The low-vacuum alarm of a slab lifter is a plastic box, 76 mm square and under 0.5 kg, that should stand upright on top of the steel vacuum tank and face the operator. Its back has two holes for M4 x 8 screws, put in from inside through a 2.5 mm wall; they are 24 mm apart and 56 mm above the tank, and the box's top is 80 mm above it. Design its support, 100 a year. It shouldn't show from the front, and it must survive someone grabbing the box with 200 N, 70 mm above the tank.

The grab decides the thickness, not the box's weight. A plate standing on the tank takes 200 N x 70 mm = 14 N m at its foot. At 60 mm wide and 6 mm thick that is 39 MPa, low for mild steel, so no rib or bend is needed.

The same 6 mm gives the screws their thread. They reach 5.5 mm past the box's wall, nearly eight turns of M4, and no nuts are needed behind. Both holes are tapped through, 12 mm either side of the middle and 56 mm up.

The plate is laser-cut, 60 mm wide and 70 mm high, so the 76 mm box hides it from the front, but for 4 mm at its foot. Its upper corners have a 6 mm radius because they can be touched from behind. The lower edge stays straight and square for the weld to the tank.

The model, in CadQuery:

```python
"""Alarm bracket, drawn lying down: y is the height above the tank, and z runs toward the operator.

TANK_Z and ALARM_Z are the heights of the tank's and the box's middle over the axis of the lifter's beam.
"""

import cadquery as cq

M4 = 4  # the thread's major diameter
TANK_H = 120
TANK_Z = 205
TANK_TOP = TANK_Z + TANK_H / 2
ALARM_Z = 307
BOX_SCREWS = [(-12, 14), (12, 14)]
BRACKET_W, BRACKET_H, BRACKET_T = 60, 70, 6

bracket = (
    cq.Workplane("XY")
    .box(BRACKET_W, BRACKET_H, BRACKET_T, centered=(True, False, False))
    .edges("|Z")
    .edges(">Y")
    .fillet(6)
    .faces(">Z")
    .workplane(origin=(0, ALARM_Z - TANK_TOP, 0))
    .pushPoints(BOX_SCREWS)
    .hole(M4)
)

result = bracket
```
